A contest robot's turret weighs about 17 kg and stands on a grid of beams, which eight posts hold above the base frame; this is one of the four under the main beams. Take the top of the lower tube as zero. That tube is 10 mm square with 1 mm walls and lies on another like it. The underside of the beam, a tube 15 mm wide with 1.5 mm walls, is at 46 mm. Every tube has a 3.4 mm hole on the post's axis. The stack to be held is 20 mm thick below the post and 35 mm above it. Allow 90 N down on one post, and no more than 600 N of clamping, since the bare 1 mm walls dent at about 1,200 N. Four are needed a year.

The post fills a 46 mm gap and takes clamping from both ends, so it is a solid round spacer, 46 mm long, with an M3 thread in each end. At four a year it is faced and tapped from drawn 6061 bar.

The diameter is 10 mm, the width of the lower tube. The post then reaches over both of that tube's side walls, instead of pressing only on the 1 mm wall between them. Under the wider beam it bears on the 1.5 mm lower wall.

The threaded holes are 14 mm deep. A 30 mm screw from below and a 45 mm screw from above each enter about 10 mm, so neither bottoms, and 18 mm of solid bar stays between the holes.

Stress is no issue: 690 N over 71 mm² is 10 MPa.

The model, in CadQuery:

```python
"""Main post."""

import cadquery as cq

SLIM = (10, 10, 1)
RAIL_TUBE = (15, 20, 1.5)
PLATE = 4
LOW = 20
GEAR_Z = 105
MAIN_Z = GEAR_Z - PLATE - RAIL_TUBE[1] / 2


def spacer(length, d=7, thread=10):
    return (
        cq.Workplane("XY")
        .circle(d / 2)
        .extrude(length)
        .faces("<Z")
        .workplane()
        .hole(3, thread)
        .faces(">Z")
        .workplane()
        .hole(3, thread)
    )


def make_main_post():  # as wide as the lower tube, so that it bears on that tube's side walls
    return spacer(MAIN_Z - RAIL_TUBE[1] / 2 - (LOW + 15), SLIM[0], 14)


result = make_main_post()
```
